- Purpose: to hold a truck's swivel castor at the right height under its front deck.
- Upper neighbour: the flat underside of the steel deck, the datum.
- Lower neighbour: a horizontal foot plate, 175 × 140 mm, whose top face lies 97 mm below the datum.
- Four M12 threads go right through the foot plate, at ±70 and ±52.5 mm from the swivel axis. Leave them free.
- A 20 mm hole goes through the foot plate on the swivel axis. It vents a hollow post during welding and coating.
- Load: about 5 kN standing, 10 kN over bumps. The wheel touches the floor 45 mm to one side of the swivel axis, and that side changes as the castor turns.
- Dry indoor use, 1,200 a year, at low cost.

The load can lean any way as the castor swivels, so the post should be equally stiff in both directions. A square tube does that with one saw cut at each end. I take 80 × 80 × 6 mm in S355, 97 mm long, welded to deck and foot plate and powder coated with the chassis.

At 10 kN the offset bends it with 10,000 × 45 = 450,000 N mm. Divided by the tube's 38,100 mm³ this gives 12 MPa, and direct compression adds about 6 MPa. Strength therefore does not set the size.

The tube's sides stand 40 mm from the axis and stay well clear of the four threads, with some 300 mm of weld at each end.

The model, in build123d:

```python
"""Castor post. It stands on the foot plate's top face at z = 0; the brief's datum, the deck's underside, is at z = 97."""

from math import acos, sin, tan
from build123d import *

SILL_R = 10
DRIVE_PLATE_Z = 342
CASTOR_HIGH = 230
CASTOR_PLATE = (175, 140, 12)
CASTOR_POST = (80, 6)
CASTOR_SHIM = 3  # its thickness levels the truck as the tyres wear


def outline(corners):
    """A face through corners (x, y) or (x, y, radius)."""
    points, edges, ends = [Vector(c[0], c[1]) for c in corners], [], []
    for k, (c, p) in enumerate(zip(corners, points)):
        a, b = (points[k - 1] - p).normalized(), (points[(k + 1) % len(points)] - p).normalized()
        if len(c) > 2 and c[2]:
            half = acos(a.dot(b)) / 2
            ends.append((p + a * (c[2] / tan(half)), p + (a + b).normalized() * (c[2] / sin(half) - c[2]), p + b * (c[2] / tan(half))))
        else:
            ends.append((p,))
    for here, after in zip(ends, ends[1:] + ends[:1]):
        if len(here) == 3:
            edges.append(Edge.make_three_point_arc(*here))
        if (after[0] - here[-1]).length > 1e-5:
            edges.append(Edge.make_line(here[-1], after[0]))
    return facing_up(Face(Wire(edges)))


def facing_up(face):
    return face if face.normal_at().Z > 0 else -face


def oblong(x0, x1, y0, y1, r=0):
    return outline([(x0, y0, r), (x1, y0, r), (x1, y1, r), (x0, y1, r)])


def centred(w, h, r=0, x=0, y=0):
    return oblong(x - w / 2, x + w / 2, y - h / 2, y + h / 2, r)


def cut(face, depth):
    extrude(face, amount=depth, mode=Mode.SUBTRACT)


CASTOR_POST_LONG = DRIVE_PLATE_Z - CASTOR_HIGH - CASTOR_SHIM - CASTOR_PLATE[2]
wide = CASTOR_POST[0]
high = CASTOR_POST[0]
wall = CASTOR_POST[1]
r = SILL_R
long = CASTOR_POST_LONG

with BuildPart() as tube:
    extrude(centred(wide, high, r), amount=long)
    cut(centred(wide - 2 * wall, high - 2 * wall, r - wall), long)

result = tube.part
```
